Closing plate for the control end of a rail cart's frame. x is from the middle; depths are below the deck's underside.

- Covers two girder ends, which reach 388 mm down and out to x = ±1,215. Side skirts 250 deep end behind it, with outer faces at ±1,242.
- Carries the deck's end: about 6.3 kN/m between girder webs at x = ±940.
- A control box 508 mm wide, centred, stands just behind, with its top 306 down. Its whole front must stay open, as its door drops forward. Its posts stand behind the plate from x = ±262 outward.
- Sensors look out from behind. Width x height and centres: 50 x 54 at x = ±650, 229 down; 60 x 74 at 370, 222 down; 56 x 45 at 515, 216 down.
- A 16 mm lamp at 515, 252 down.
- People touch its edges.
- 60 a year.

One flat plate of 10 mm S235 does all of this, and laser cutting makes the outline and windows together. It is 2,484 mm wide at the skirts. Below them the sides slope in to 2,430 at the girders' outer corners, and the bottom ends 388 mm down.

The control box gets a notch 520 mm wide that rises to 291 mm below the deck. That leaves 6 mm at each side and about 15 above, and still stops short of the posts. The plate is weakest there: 6.3 × 1.88² / 8 = 2.8 kN m on a strip 10 x 291 gives 20 MPa.

The windows are 54 x 54 (two), 74 x 74 and 70 x 45 mm, so each sensor looks out from behind the plate's face. The lamp's hole is 16.2. Along both faces, all edges but that hole's have a 0.5 mm chamfer. So have the short edges across the thickness at the four bottom corners, two of them beside the control box's door: people touch them, and chamfers along the faces alone would leave 9 mm of each sharp.

The model, in CadQuery:

```python
"""Front plate, drawn flat in XY with its outer face to +Z. Y (z in the sizes below) is the height above the floor; the deck's underside is at 693."""

import cadquery as cq

DECK_W = 2500
DECK_H = 680
GIRDER_X = 1050
FLANGE_H = 25
DECK_T = 12
PLATE_T = 10
TOP = FLANGE_H + DECK_H
UNDER = TOP - DECK_T
DECK_LIP, BAND_H = 8, 250
EDGE_BREAK = 0.5
SIDE_X = DECK_W / 2 - DECK_LIP
BAND_Z = UNDER - BAND_H
SOLE_W = 330
END_PLATE_Z = 305
EYE, LASER, DOCK = (650, 464, 54, 54), (370, 471, 74, 74), (515, 477, 70, 45)  # windows: x, z, width, height
PILOT_Z, PILOT_HOLE = 441, 16.2
CUT_OUT_W, CUT_OUT_Z = 520, 402


def rims(plate):
    """The cut edges on both faces of a plate that lies in XY, but for its round holes."""
    return plate.faces("|Z").edges().filter(lambda edge: not edge.IsClosed())


REAR_WINDOWS = {"left": (-EYE[0], *EYE[1:]), "right": EYE}
FRONT_WINDOWS = {**REAR_WINDOWS, "laser": LASER, "dock": DOCK}


def end_plate(windows):
    half = [(GIRDER_X + SOLE_W / 2, END_PLATE_Z), (SIDE_X, BAND_Z), (SIDE_X, UNDER)]
    outline = half + [(-x, z) for x, z in reversed(half)]
    body = cq.Workplane("XY").polyline(outline).close().extrude(PLATE_T / 2, both=True)
    for x, z, width, height in windows.values():
        window = cq.Workplane("XY").box(width, height, PLATE_T).edges("|Z").fillet(5)
        body = body.cut(window.translate((x, z, 0)))
    return body


cut_out = (
    cq.Workplane("XY", origin=(0, END_PLATE_Z, 0))
    .box(CUT_OUT_W, 2 * (CUT_OUT_Z - END_PLATE_Z), PLATE_T)
)
pilot = (
    cq.Workplane("XY", origin=(DOCK[0], PILOT_Z, 0))
    .circle(PILOT_HOLE / 2)
    .extrude(PLATE_T / 2, both=True)
)

plate = end_plate(FRONT_WINDOWS).cut(cut_out).cut(pilot)
plate = rims(plate).add(plate.edges("|Z and <Y")).chamfer(EDGE_BREAK)  # the four bottom corners too, across the thickness

result = plate
```
